When a contactor's coil is switched off, a spring pushes its shaft back open. The spring stands on a fixed bar and presses on a bolt that hangs from an arm of the shaft. Design the seat between spring and bolt.

- Bolt: M6. Its tip is the datum, and the arm's underside is 14.8 mm above it.
- Spring: 12.1 mm inside, 14.5 mm outside. Its upper end belongs 4.8 mm above the tip.
- Below: the head of another bolt, inside the spring, 18 mm under the tip.
- Motion in closing: the seat tilts 8.5°, moves 3.3 mm toward the bar and 4 mm sideways. The spring must not slip off.
- Force: up to 1.47 N/mm x 11.8 mm = 17 N, at 300 operations an hour.
- Its height must be right without any setting at assembly.

We need 12,000 a year.

With only 17 N to carry, a polyamide moulding is strong enough, and it combines thread, seat and guide in one piece. The thread is formed by a core that unscrews.

The M6 hole is blind and 10.8 mm deep. The fitter turns the cup until the bolt's tip meets the floor, and the spring's seat is then 4.8 mm above the tip with nothing to measure.

The seat is the underside of a 17 mm flange, wider than the 14.5 mm spring. Below it a hub of about 11 mm reaches 6.8 mm into the coil. The seat shifts 4 mm sideways at each stroke, and the hub takes the spring's end along. It also houses the lower part of the thread.

A ring-shaped groove in the top leaves walls of about 2 mm round the thread and at the rim, where a solid head would sink as it cools.

CAD program (build123d, mm):

```python
"""Spring cup. z = 0 is the spring's seat, 4.8 mm above the bolt's tip; z points up, toward the arm."""

from build123d import *

PIVOT_Z = 63.5
SHAFT_TOP = -3
RETURN_BOLT_L = 30
CUP_Z = 38.5
WASHER = {6: 1.6, 8: 1.6}
LOCK = {4: 0.9, 5: 1.2, 6: 1.6, 8: 2}


def outline(corners):
    """A face through corners (x, y), rounded where one has a radius (x, y, r)."""
    with BuildSketch() as face:
        Polygon(*[corner[:2] for corner in corners], align=None)
        for x, y, radius in (corner for corner in corners if len(corner) == 3):
            fillet(face.vertices().sort_by_distance((x, y, 0))[0], radius)
    return face.sketch


def turned(profile):
    """A profile of (r, z) turned about the z axis."""
    with BuildPart() as solid:
        with BuildSketch(Plane.XZ):
            add(outline(profile))
        revolve(axis=Axis.Z)
    return solid.part


CUP_H = 6
CUP_THREAD = CUP_Z + CUP_H - (PIVOT_Z + SHAFT_TOP + WASHER[6] + LOCK[6] - RETURN_BOLT_L)  # the cup is screwed home on the bolt's tip

floor = CUP_H - CUP_THREAD

result = turned([(0, floor), (3, floor), (3, CUP_H), (4.9, CUP_H), (5, 2.5), (6.6, 2.5), (6.7, CUP_H), (8.4, CUP_H), (8.5, 0), (5.6, 0), (5.4, floor - 2), (0, floor - 2)])
```
